- Spacer that sets a chain idler's distance from a hull wall. Ten a year, inside a closed but damp hull.
- Datum: the wall's face. The chain's middle runs nominally 21 mm from it. Chain and journal are both placed from the opposite wall, so where the walls stand further apart, both lie that much further from the datum.
- The idler's bearing has an inner ring 18 long, 16 bore, 24 outside, centred on the chain.
- Ring and spacer share a 15.97 mm journal, which starts 4 mm from the wall.
- An M10 bolt clamps wall, spacer, ring and journal with about 25 kN. Its 10.5 mm square neck stands 3 mm out of the wall.
- The wall has an upright slot there, 11 wide, along which the idler is adjusted.
- The two walls that hold the stack are welded, nominally 77 apart, and vary.
- The chain pulls the idler sideways with up to 4.2 kN.

The fitted length follows from the chain line: 21 less half the ring's 18 is nominally 12 mm. As the journal stops short of the wall, the whole clamping force goes through this collar.

It is turned from 6061-T6. The outside is 28 mm, so the wall end bridges the 11 mm slot and bears on about 5 mm at each side of the bore. At the other end a 2 mm chamfer brings the face down to 24, the ring's own diameter, so it can't rub on the part that turns. That face has about 220 mm², and 25,000 / 220 = 114 MPa is well under the alloy's yield.

The 16.1 bore slides on the journal and clears the bolt's square neck, 14.8 across corners. Facing the collar is the easy way to suit each hull's true width. But a collar of the nominal 12 mm has nothing to face off: with the walls 78 apart the stack is 1 mm short, and the bolt bends the walls before it clamps the ring. So this one is turned 14 mm long, which serves walls up to 79 apart. The surplus comes off the wall end, whose edges are then broken again, so that the other end keeps its 24 mm face. It can't be faced below 11 mm, as the journal reaches 8 mm into it and the bolt's neck 3.

The part in build123d (millimetres):

```python
"""Idler collar. Faced to suit the welded tunnel's width."""

from build123d import *

CHAIN_X = 121
HULL_T = 3
WALL_X = 97
TUNNEL_X = WALL_X + HULL_T
IDLER_BORE = 16
IDLER_RING_L = 18
SLEEVE_D = 28
IDLER_COLLAR_L = CHAIN_X - IDLER_RING_L / 2 - TUNNEL_X  # as fitted, with the walls at their nominal distance
FACING = 2  # stock, to come off the wall end (z = 0)


def outline(points, plane=Plane.XY, radius=0):
    with BuildSketch(plane) as sketch:
        Polygon(*points, align=None)
        if radius:
            fillet(sketch.vertices(), radius)
    return sketch.sketch


def eased(steps):
    """Radius and height along a turned contour, from (diameter, height) or (diameter, height, chamfer)."""
    spots, points = [Vector(s[0] / 2, s[1]) for s in steps], []
    for k, step in enumerate(steps):
        points += [spots[k] + (spots[(k + n) % len(steps)] - spots[k]).normalized() * step[2] for n in (-1, 1)] if len(step) > 2 else [spots[k]]
    return [(p.X, p.Y) for p in points]


def turned(*steps):
    return outline(eased(steps), Plane.XZ)


IDLER_COLLAR = [(SLEEVE_D, IDLER_COLLAR_L + FACING, 2), (SLEEVE_D, 0, 0.5)]


def bore(diameter, length):
    return [(diameter, length, 0.5), (diameter, 0, 0.5)]


with BuildPart() as collar:
    revolve(turned(*IDLER_COLLAR, *reversed(bore(IDLER_BORE + 0.1, IDLER_COLLAR_L + FACING))), Axis.Z)

result = collar.part
```
